- One of a pair that holds a round hand grip out from a hot steriliser lid.
- Datum: the grip's axis, 283 mm from the lid's centre and level with the middle of the lid's rim.
- The lid's rim is 304, 446 mm in diameter, with a band 25 mm high to join to.
- The grip is 28 mm thick. A 10 mm rod, 116 mm long, runs through it and has an M6 thread in each end. The arm stands against the rod's end, 58 mm from the grip's middle.
- Clamp nuts turn nearby: stay within 80 mm of the grip's middle, measured along its axis.
- Load: 60 N upward to lift the lid, perhaps all on one arm.
- The rim reaches 134 °C. 1,200 a year.

The grip must stand clear of hot metal, and these sizes leave 46 mm between it and the rim for gloved fingers. A flat arm bridges that. I cut it from 4 mm 304, which welds to the rim and conducts heat poorly, and the thin section helps.

The arm is 25 mm high, the same as the rim's band, so the weld runs its full height. From the grip's axis to its root it measures 67.7 mm. With all 60 N on one arm the root sees 60 × 67.7 / (4 × 25² / 6) = 10 MPa.

The outer end is a half circle of 12.5 mm radius about the grip's axis, so no corner stands out beside the hand. A 6.6 mm hole there passes an M6 screw into the rod. No bend is needed, so the laser finishes the outline.

The model, in FreeCAD:

```python
"""Grip arm. The origin lies on the grip's axis, midway through the arm's thickness; x points away from the lid, y up and z along the axis."""

import math

import FreeCAD as App
import Part
from FreeCAD import Vector

RING_R = 223
LID_H = 31
NECK_H = 6
FORK_H = LID_H - NECK_H
GRIP_R = 283
GRIP_L = 116
ARM_T = 4


def ring_x(y):
    """How far out the lid's rim lies, y beside a radius."""
    return math.sqrt(RING_R**2 - y**2)


r = FORK_H / 2
length = GRIP_R - ring_x(GRIP_L / 2)
z = -ARM_T / 2

end = Part.Arc(Vector(0, -r, z), Vector(r, 0, z), Vector(0, r, z)).toShape()
sides = Part.makePolygon([
    Vector(0, r, z),
    Vector(-length, r, z),
    Vector(-length, -r, z),
    Vector(0, -r, z),
])
profile = Part.Face(Part.Wire([end] + sides.Edges))
arm = profile.extrude(Vector(0, 0, ARM_T))
arm = arm.cut(Part.makeCylinder(3.3, ARM_T + 2, Vector(0, 0, z - 1)))

result = arm
Part.show(result)
```
